This is the output shaft of a small oil-driven rotary actuator. The robot's ankle has two, so make two a year. Strain gauges on the shaft must read torque between the output and the first bearing.

Positions run from the output face, z 0:
- **Output:** a part with a 16 mm pilot bore, held by M4 screws at (±7, ±17).
- **Stops:** lugs of the housing, from 23.5 to 30 mm radius, beside the output flange. At mid-swing their flanks stand 38° to either side of the shaft's x axis, at both ends of it. They must end the swing at ±31°.
- **Ball bearing** 17 × 30 × 7: z 12 to 19.
- **Front bore:** 17.1 mm from z 20.9 to 25.
- **Oil chamber,** 4.5 MPa: z 25 to 43. A vane, on the −x side at mid-swing, drives the shaft by a key 5.92 thick, 12 long and 8 deep, and must not take end load.
- **Rear bore:** 14 mm from z 43, then a 12 mm bush from z 48 to 55, a 0.5 mm shim, a circlip and an angle sensor's blade.
- **Seals:** O-rings of 1.5 mm cord in both bores. At the chamber's floor another lies under a PTFE ring 0.8 thick and 2 wide, and at its roof a square ring 1.5 × 2 sits in a rebate of the shaft.

Torque is 14 N m. The foot bends the output with 45 N m.

Bending at the output decides the design. The gauges need a slim neck, yet that neck carries the foot's 45 N m. At 13.5 mm across it sees 186 MPa of bending and 29 MPa of shear from 14 N m. Its ends have R1.5 corners. The steel is 42CrMo4, turned, milled, ground and nickel-plated.

The output flange is 5 mm thick and 46 across. Two opposed ears reach out to 30 mm radius and meet the lugs together, so a stop twists the shaft without pushing it aside.

Behind the neck a low collar locates the bearing. O-ring grooves lie on both sides of the chamber, and the two near its floor have R0.5 corners. The key seat is 6 mm wide and 0.4 mm longer than the key at each end, so the vane floats.

The rear end steps down to an 11.98 mm journal with a circlip groove and a slot for the sensor's blade.

The part in CadQuery (millimetres):

```python
"""Ankle vane shaft."""

import math
import cadquery as cq

LEAD_IN = 0.5
GROOVE_W = 2
GROOVE_DEPTH = 1.2
RECESS = 2
BLADE_SLOT = (9, 3, 3)
JOURNAL = 11.98
END_SHIM = 0.5
PIN_BUSH = 14
BUSH_LIP = 1
BUSH_FACE = BUSH_LIP - RECESS  # from the housing's rear face, z 56, which has a recess 2 deep for the bush's flange
CLIP_FACE = BUSH_FACE + END_SHIM
CLIP_GROOVE = 11.5
CLIP_W = 1.1
PIN_END = 2.5
PILOT_D, PILOT_H = 16, 3


def polar(r, angle):
    return r * math.cos(math.radians(angle)), r * math.sin(math.radians(angle))


# a small one with a stouter shaft, which the foot's cylinder bends
body, shaft, chamber, vane, key = 60, 17, 18, 6, 8
flange, flange_t, flexure, flexure_r, groove_r = 46, 5, 13.5, 1.5, 0.5
bearing_w, m, drive = 7, 4, (7, 17)
SPIGOT = 5
REAR_WALL = 13
VANE_PLAY = 0.05
VANE_TIP_GAP = 0.3
FLEXURE = 6
RACE_COLLAR = (1.25, 1)
HUB_SUNK = 1.2
HUB_REBATE = 1.6
SLIPPER_T = 0.8
SHAFT_RING, GLAND_RING, GLAND_LENGTH = 3.1, 2.5, 4.7  # the O-rings under the chamber's floor and over its roof
KEY_FLOAT = 0.4
EARS = ((0, 180), 7)
EAR_R = 2.5

race = flange_t + FLEXURE + RACE_COLLAR[1]
mouth = race + bearing_w + 1
floor = mouth + SPIGOT
roof = floor + chamber
middle, rear = floor + chamber / 2, roof + REAR_WALL


def groove(r, z, depth=GROOVE_DEPTH, width=GROOVE_W):
    """Outline points of a groove centred on z, in the order of rising z."""
    low, high = z - width / 2, z + width / 2
    return [(r, low), (r - depth, low), (r - depth, high), (r, high)]


def pin_end(face):
    """Outline of a journal's end in the recess of the face at that z: circlip groove and lead-in."""
    r, z, end = JOURNAL / 2, face + CLIP_FACE, face + CLIP_FACE + PIN_END
    return [*groove(r, z + CLIP_W / 2, r - CLIP_GROOVE / 2, CLIP_W), (r, end - LEAD_IN), (r - LEAD_IN, end), (0, end)]


r, pilot, gland, step, rim = shaft / 2, PILOT_D / 2 - 0.02, PIN_BUSH / 2 - VANE_PLAY, roof + GLAND_LENGTH, body / 2
collar, under = r + RACE_COLLAR[0], flange_t + FLEXURE
neck = [(flexure / 2, flange_t), (flexure / 2, under), (collar, under), (collar, race), (r, race)]
rebate = [(r, roof - HUB_REBATE), (r - GROOVE_DEPTH, roof - HUB_REBATE), (r - GROOVE_DEPTH, roof - VANE_TIP_GAP), (gland, roof - VANE_TIP_GAP)]

profile = [
    (0, -PILOT_H), (pilot - LEAD_IN, -PILOT_H), (pilot, LEAD_IN - PILOT_H), (pilot, 0),
    (rim - LEAD_IN, 0), (rim, LEAD_IN), (rim, flange_t - LEAD_IN), (rim - LEAD_IN, flange_t),
    *neck,
    *groove(r, floor - SHAFT_RING),
    *groove(r, floor - HUB_SUNK + GROOVE_W / 2, GROOVE_DEPTH + SLIPPER_T - VANE_PLAY),
    *rebate,
    *groove(gland, roof + GLAND_RING),
    (gland, step - 0.3), (gland - 0.3, step), (JOURNAL / 2, step),
    *pin_end(rear),
]
p = cq.Workplane("XZ").polyline(profile).close().revolve(360, (0, 0, 0), (0, 1, 0))

# the flexure's ends and the floors of the shaft's two grooves
p = p.edges("%CIRCLE").filter(lambda e: abs(e.radius() - flexure / 2) < 1e-4).fillet(flexure_r)
p = p.edges("%CIRCLE").filter(lambda e: race < e.Center().z < middle and e.radius() < r - 0.1).fillet(groove_r)

# the flange's rim, all but the ears
waste = cq.Workplane("XY").circle(rim + 1).circle(flange / 2).extrude(flange_t)
for angle in EARS[0]:
    ear = (
        cq.Workplane("XY")
        .polyline([(0, 0), polar(body, angle - EARS[1]), polar(body, angle + EARS[1])])
        .close()
        .extrude(flange_t)
    )
    waste = waste.cut(ear)
waste = waste.edges("|Z").filter(lambda e: math.hypot(e.Center().x, e.Center().y) < flange / 2 + 0.1).fillet(EAR_R)
p = p.cut(waste)

# the vane's key seat
key_length = chamber - 6 + 2 * KEY_FLOAT
p = p.cut(
    cq.Workplane("YZ", origin=(key - r, 0, middle))
    .slot2D(key_length, vane, 90)
    .extrude(-(key + 1))
)

# the slot in the journal's end that drives the potentiometer
long, wide, deep = BLADE_SLOT
end = rear + CLIP_FACE + PIN_END
p = p.cut(cq.Workplane("XY", origin=(0, 0, end - deep)).slot2D(long, wide).extrude(deep))

# tapped holes through the flange
p = p.cut(
    cq.Workplane("XY")
    .rarray(2 * drive[0], 2 * drive[1], 2, 2)
    .circle(m / 2)
    .extrude(flange_t)
)

result = p
```
